Design the rail along which a 20 kg carriage travels on a scanning frame. Heights are from the rail's base, widths from its middle, lengths from the drive end.
- The end blocks' faces are 3,850 mm apart. Each is held by two M5 screws at ±30.5 mm, height 15.5.
- Two hardened 8 mm shafts at ±31 mm, height 33.5, carry the carriage's rollers. They must stay put without screws.
- A 9 mm belt runs lengthwise at heights 29.5 and 10.5. The carriage grips the upper run from above.
- M6 button-head screws, put in from above, hold the base to supports at 300 mm, then every 325 mm to 3,550, and at 3,800.
- Cable hangers need M5 slot nuts at height 23.5 on one side.
- At each end a flat end sensor, 6 mm high with its top at height 28, lies under the carriage, 19.5 mm from the middle on the side away from the hangers. Two M3 screws hold it, 66 and 76 mm from that end of the rail. Both 2.5 mm leads come out on that side and run to the drive end.
- A sister axis, 2,400 mm long, should use the same section.
- Indoors. 12 a year.

Two axes with one section, about 75 m a year, justify a die of our own. I extrude the rail in 6063, 80 mm wide and 40 mm high.

An open channel 59 mm wide takes the upper belt run, and a closed hollow below its floor takes the return. The hollow also closes the section against twist.

The shafts lie in seats in the channel's walls. As extruded, a seat is 8.1 mm wide and open, so the shaft is simply laid in. A roll head then presses a groove above and below it and closes the lips. The mouth ends up about 7.4 mm wide, less than the shaft.

Each M6 screw drops through an 11.5 mm hole in the channel's floor and clamps the 3 mm base. Slots in the sides take M5 nuts, and two more in the base serve the sister axis. Round ports in the section are tapped M5, 15 mm deep, for the end blocks.

CAD program (CadQuery, mm):

```python
"""Traverse rail."""

import cadquery as cq

TAP_DRILL = {3: 2.5, 4: 3.3, 5: 4.2, 6: 5, 8: 6.8, 10: 8.5}
CLEARANCE = {3: 3.4, 4: 4.5, 5: 5.5, 6: 6.6, 8: 9}
SPAN = 4500
BAY, STRUTS = 325, 10  # spacing of the supports, and the number of such spaces
FIRST_JOINT = (SPAN - STRUTS * BAY) / 2
RAIL_W, RAIL_H, RAIL_BASE = 80, 40, 48
RAIL_CHAMFER = (RAIL_W - RAIL_BASE) / 2
CHANNEL_HALF, CHANNEL_FLOOR, RAIL_WALL = 29.5, 22, 3
RIB_Z = 18.5  # under the channel's floor, for the end sensors' screws
RAIL_HOLLOW = [(8.8, RAIL_WALL), (8.8, 8.1), (21.2, 8.1), (21.2, RAIL_WALL), (23.5, RAIL_WALL), (29.5, 9), (29.5, 11), (26, 12.5), (26, 20),
               (22.5, 20), (22.5, RIB_Z), (16.5, RIB_Z), (16.5, 20)]
RAIL_SLOT = [(2.6, 0), (2.6, 1.8), (4.2, 1.8), (4.2, 4.6), (2.6, 6.3)]  # half width, depth: slot 5, whose floor bears the nuts' sprung balls
BASE_SLOT_X, SIDE_SLOT_Z = 15, 23.5
PORT_X, PORT_Z, PORT_THREAD = 30.5, 15.5, 15
GUIDE_D = 8
GUIDE_X = 31
GUIDE_Z = 33.5
OPEN_SEAT, ROLLED_OFFSET, ROLLED_W, ROLLED_DEPTH = 8.1, 5.2, 1.6, 0.6  # a shaft's seat as extruded, and the two grooves that close its lips
ACCESS_D = 11.5
SENSOR_X = 19.5
SENSOR_SCREW_YS = (14, 24)
SLOT_X = 36
LEAD_WAY_D = 3.5
LEAD_WAY_L = 12
LEAD_WAY_PAST = 50
LEAD_WAY_Z = 24
RAIL_Y = 325
RAIL_L = SPAN - 2 * RAIL_Y
MAST_L = 2400
SENSOR_Y = {RAIL_L: 52, MAST_L: 21}
JOINT_YS = [FIRST_JOINT + k * BAY for k in range(STRUTS + 1)]
RAIL_SADDLE_YS = [*JOINT_YS, RAIL_Y + RAIL_L - 50]


def t_slot(shape, mouth, inward):
    """The corners of a T-slot whose mouth lies on an outline that runs anticlockwise."""
    (x, y), (nx, ny) = mouth, inward
    corners = [(-w, d) for w, d in shape] + shape[::-1]
    return [(x + w * ny + d * nx, y - w * nx + d * ny) for w, d in corners]


def both_sides(right):
    return right + [(-x, y) for x, y in right[::-1]]


def rail_outline(rolled):
    """Right half of the section, without the shaft's seat."""
    w = RAIL_W / 2
    grooves = [(CHANNEL_HALF + depth, GUIDE_Z + side * ROLLED_OFFSET + up * ROLLED_W / 2) for side in (1, -1) for depth, up in ((0, 1), (ROLLED_DEPTH, 0), (0, -1))]
    return [*t_slot(RAIL_SLOT, (BASE_SLOT_X, 0), (0, 1)), (RAIL_BASE / 2, 0), (w, RAIL_CHAMFER), *t_slot(RAIL_SLOT, (w, SIDE_SLOT_Z), (-1, 0)),
            (w, RAIL_H), (CHANNEL_HALF, RAIL_H), *grooves * rolled, (CHANNEL_HALF, CHANNEL_FLOOR)]


def rail_ends(length):
    """Each end's y, and the way into the rail from there."""
    return (0, 1), (length, -1)


def sensor_screws(length):
    return [(SENSOR_X, end + inward * (SENSOR_Y[length] + y)) for end, inward in rail_ends(length) for y in SENSOR_SCREW_YS]


def lead_ways(length):
    """Mouth in the side slot, and outward direction."""
    return [((SLOT_X, end + inward * (SENSOR_Y[length] + LEAD_WAY_PAST), LEAD_WAY_Z), (1, inward, 0)) for end, inward in rail_ends(length)]


RAIL_FIXINGS = [y - RAIL_Y for y in RAIL_SADDLE_YS]


def make_track(length, rolled):
    """The belt runs out in the open channel and back through the hollow.
    The shafts are laid into open seats; one roll head presses them apart to their gauge and closes the lips over them."""
    ports = [(-PORT_X, PORT_Z), (PORT_X, PORT_Z)]
    track = (
        cq.Workplane("XZ")
        .polyline(both_sides(rail_outline(rolled))).close()
        .polyline(both_sides(RAIL_HOLLOW)).close()
        .pushPoints(ports).circle(TAP_DRILL[5] / 2)
        .extrude(-length)
    )
    if rolled:
        seats = cq.Workplane("XZ").pushPoints([(-GUIDE_X, GUIDE_Z), (GUIDE_X, GUIDE_Z)]).circle(GUIDE_D / 2)
    else:
        seats = cq.Workplane("XZ").center(0, GUIDE_Z).slot2D(2 * GUIDE_X + OPEN_SEAT, OPEN_SEAT)
    track = (
        track.cut(seats.extrude(-length))
        .cut(cq.Workplane("XZ").pushPoints(ports).circle(5 / 2).extrude(-PORT_THREAD))
        .cut(cq.Workplane("XZ", origin=(0, length, 0)).pushPoints(ports).circle(5 / 2).extrude(PORT_THREAD))
        .cut(cq.Workplane("XY", origin=(0, 0, CHANNEL_FLOOR)).pushPoints(sensor_screws(length)).circle(3 / 2).extrude(RIB_Z - CHANNEL_FLOOR))
    )
    for mouth, out in lead_ways(length):
        track = track.cut(cq.Workplane(cq.Plane(origin=mouth, normal=out)).circle(LEAD_WAY_D / 2).extrude(-LEAD_WAY_L))
    return track


rolled = True

fixings = [(0, y) for y in RAIL_FIXINGS]
result = (
    make_track(RAIL_L, rolled)
    .cut(cq.Workplane("XY", origin=(0, 0, CHANNEL_FLOOR)).pushPoints(fixings).circle(ACCESS_D / 2).extrude(-2 * RAIL_WALL))
    .cut(cq.Workplane("XY").pushPoints(fixings).circle(CLEARANCE[6] / 2).extrude(RAIL_WALL))
)
```
